Twelve equal coils go on a motor's twelve teeth, 240,000 a year. Four in series make a phase at 2.8 A, 9 A for short peaks, and the voltage calls for 43 turns in each. Get as much copper in as the slot takes. Datum: the motor's axis, and the middle of the stack.

- Tooth: 4.2 wide, 55 long, with a 0.2 liner. The slot runs from radius 15.3 to 25.9.
- The next tooth stands 30 degrees on, and its coil shares the slot. A needle 1.3 wide must pass between the two.
- After winding, a wedge shuts the slot's mouth. Its head reaches out to 16.6, measured along the tooth, as does a cheek at each end of the tooth. Its blade, 1.3 thick at most, goes between the two coils.
- At each end the wire turns over a saddle rounded to R2, its top 31.9 from the middle, inside a wall that ends 35.5 from the middle.
- A circuit board lies on that wall at one end, 1.2 thick. Both ends of the wire are soldered in it.

220 V, varnished after winding.

Turns and slot settle the wire: 0.6 mm copper with grade 2 enamel, at most 0.679 mm over it, wound at a pitch of 0.68. At 2.8 A it carries 2.8 / 0.283 = 9.9 A/mm², so its heat has to be watched.

The slot narrows toward the bore, so the five layers get shorter as they build up: 13, 12, 9, 6 and 3 turns. Each layer nests in the grooves of the one below, at 0.59 mm instead of 0.68. Two neighbouring coils then leave a lane of 1.7 mm for the 1.3 mm needle.

At the ends the layers cross and can't nest, so each starts its bend a little later. The highest turn stays just inside the wall.

Both tails leave toward the board, one at the slot floor and one from the outer layer. They end 37.2 mm from the middle, 0.5 mm through the board, for soldering. This enamel doesn't come off in the solder, so the last 2 mm of each tail must be stripped before the board goes on.

CAD program (CadQuery, mm):

```python
"""Coil. Wound about x, on a tooth, with both tails toward the ring board. The copper is drawn at its upper limit; its enamel fills the pitch."""

from math import cos, radians, sin, sqrt
import cadquery as cq

TEETH, SHEET, SHEETS = 12, 0.5, 110
HALF_SLOT = 180 / TEETH
STACK_AT, STACK_L = 27, SHEET * SHEETS
STACK_END = STACK_AT + STACK_L
TOOTH_W = 4.2
SLOT_FLOOR = 25.9
LINER_T, LINER_OVER = 0.2, 2.5
INSULATOR_H = 8
COPPER, COPPER_PLUS, WIRE_PITCH = 0.6, 0.006, 0.68  # IEC 60317-13, grade 2: 0.679 over the enamel at most
LAYER_PITCH = WIRE_PITCH * sqrt(3) / 2
END_AT, END_LIFT, SKIP_LIFT = LINER_OVER - 0.4, 0.12, 0.7  # layers nest along the flanks; at the ends they cross, and each starts its bend later
LAYERS = ((0, 25), (25, 2), (2, 19), (13, 2), (2, 7))  # first and last pass of each, in half pitches from the slot's floor
COIL_IN = TOOTH_W / 2 + LINER_T + WIRE_PITCH / 2
COIL_START = (SLOT_FLOOR - LINER_T - WIRE_PITCH / 2 - COIL_IN * sin(radians(HALF_SLOT))) / cos(radians(HALF_SLOT))
BOARD_AT = STACK_END + INSULATOR_H
BOARD_T = 1.2
TAIL_END = BOARD_AT + BOARD_T + 0.5 - (STACK_AT + STACK_END) / 2
TAILS = ((COIL_START, COIL_IN), (COIL_START - LAYERS[-1][1] * WIRE_PITCH / 2, -COIL_IN - LAYER_PITCH * (len(LAYERS) - 1)))


def coil_passes():
    """The wire's passes along the tooth's flanks, one after the other, as (layer, x, y)."""
    return [(k, COIL_START - n * WIRE_PITCH / 2, (-1) ** (k + n) * (COIL_IN + k * LAYER_PITCH))
            for k, (first, last) in enumerate(LAYERS) for way in [(-1) ** k] for n in range(first, last + way, way)]


def coil_path():
    """The wire's edges from tail to tail. An end turn that skips back over its own layer rides higher."""
    passes, edges, end = coil_passes(), [], cq.Vector(*TAILS[0], TAIL_END)
    for n, ((layer, *here), (next_layer, *across)) in enumerate(zip(passes, passes[1:]), 1):
        lift = END_LIFT * (layer + next_layer) / 2 + SKIP_LIFT * (abs(here[0] - across[0]) > WIRE_PITCH)
        z = (-1) ** n * (STACK_L / 2 + END_AT + lift)
        start = cq.Vector(*here, z)
        edges.append(cq.Edge.makeLine(end, start))
        end = cq.Vector(*across, z)
        edges.append(cq.Edge.makeTangentArc(start, cq.Vector(0, 0, z), end))
    edges.append(cq.Edge.makeLine(end, cq.Vector(*TAILS[1], TAIL_END)))
    return edges


coil = (
    cq.Workplane("XY", origin=(0, 0, TAIL_END))
    .moveTo(*TAILS[0])
    .circle((COPPER + COPPER_PLUS) / 2)
    .sweep(cq.Wire.assembleEdges(coil_path()), transition="transformed")
)

result = coil
```
